A levelling rod on a robot arm swings about this pin, which stands out from an iron casting on one side only. Take the casting's machined face as zero. Inward there is a 30 mm bore, 15 mm deep, then an M20 thread for another 30 mm.

Outward, the rod's eye brings a lip seal for a 40 mm track from 3 to 10 mm, and two taper roller bearings of 30 mm bore, from 11 to 28 and from 32 to 49 mm. A KM6 nut (M30 × 1.5, 7 mm wide) follows and sets their play. The eye's cap closes the space at 60 mm.

The rod pushes and pulls with up to 14 kN, centred at 27 mm. The joint must never work loose. 2,400 a year.

The load of 14 kN at 27 mm bends the pin with 378 N m at the casting's face. A 40 mm collar therefore seats on that face and is pulled down hard. Tightened to 350 N m, the M20 thread gives about 100 kN, and the collar would lift only at about 800 N m.

That preload decides the steel. In the 16.4 mm relief behind the thread it makes about 470 MPa, which S355 would not bear; quenched and tempered 42CrMo4 does.

The pin is turned from bar. A 14 mm long seat fits the 30 mm bore and takes the side load off the thread. The collar is 11 mm long, so it is the seal's track and the inner bearing's shoulder as well. The journal ends at 58 mm, 2 mm short of the cap, with the nut's thread and a 17 mm hexagon socket for tightening.

The model, in CadQuery:

```python
"""Rod pin."""

import math
import cadquery as cq

SLIP = 0.03  # play of the seat in the casting's bore; the bearings' journal is drawn at its nominal size
EYE_RIB = (28, 32)
TAPERS = {"32006": (30, 55, 17), "32010": (50, 80, 20), "32014": (70, 110, 25)}
EDGE = 0.6  # chamfer of turned ends and shoulders

EYE_CONE, EYE_NUT = EYE_RIB[0] - TAPERS["32006"][2], EYE_RIB[1] + TAPERS["32006"][2]
PIN_END = [(20, -19), (16.4, -14), (30 - SLIP, 0)]
start, top = -40, EYE_NUT + 9
socket = (17, 14)

(thread_d, thread_end), (relief_d, relief_end), (seat_d, seat_end) = PIN_END
collar_r, journal_r = 40 / 2, 30 / 2

outside = [
    (0, start),
    (thread_d / 2 - EDGE, start),
    (thread_d / 2, start + EDGE),
    (thread_d / 2, thread_end),
    (relief_d / 2, thread_end),
    (relief_d / 2, relief_end),
    (seat_d / 2 - EDGE, relief_end),
    (seat_d / 2, relief_end + EDGE),
    (seat_d / 2, seat_end),
    (collar_r - EDGE, seat_end),
    (collar_r, seat_end + EDGE),
    (collar_r, EYE_CONE - EDGE),
    (collar_r - EDGE, EYE_CONE),
    (journal_r, EYE_CONE),
    (journal_r, top - EDGE),
    (journal_r - EDGE, top),
    (0, top),
]
part = cq.Workplane("XZ").polyline(outside).close().revolve(360, (0, 0), (0, 1))

# It leaves room for the broach's chips.
r, depth = (socket[0] - 0.1) / 2, socket[1] + 4
socket_hole = (
    cq.Workplane("XZ")
    .polyline([(0, top - depth - 0.6 * r), (r, top - depth), (r, top + 1), (0, top + 1)])
    .close()
    .revolve(360, (0, 0), (0, 1))
)
hexagon = (
    cq.Workplane("XY", origin=(0, 0, top))
    .polygon(6, socket[0] / math.cos(math.pi / 6))
    .extrude(-socket[1])
)

result = part.cut(socket_hole).cut(hexagon)
```
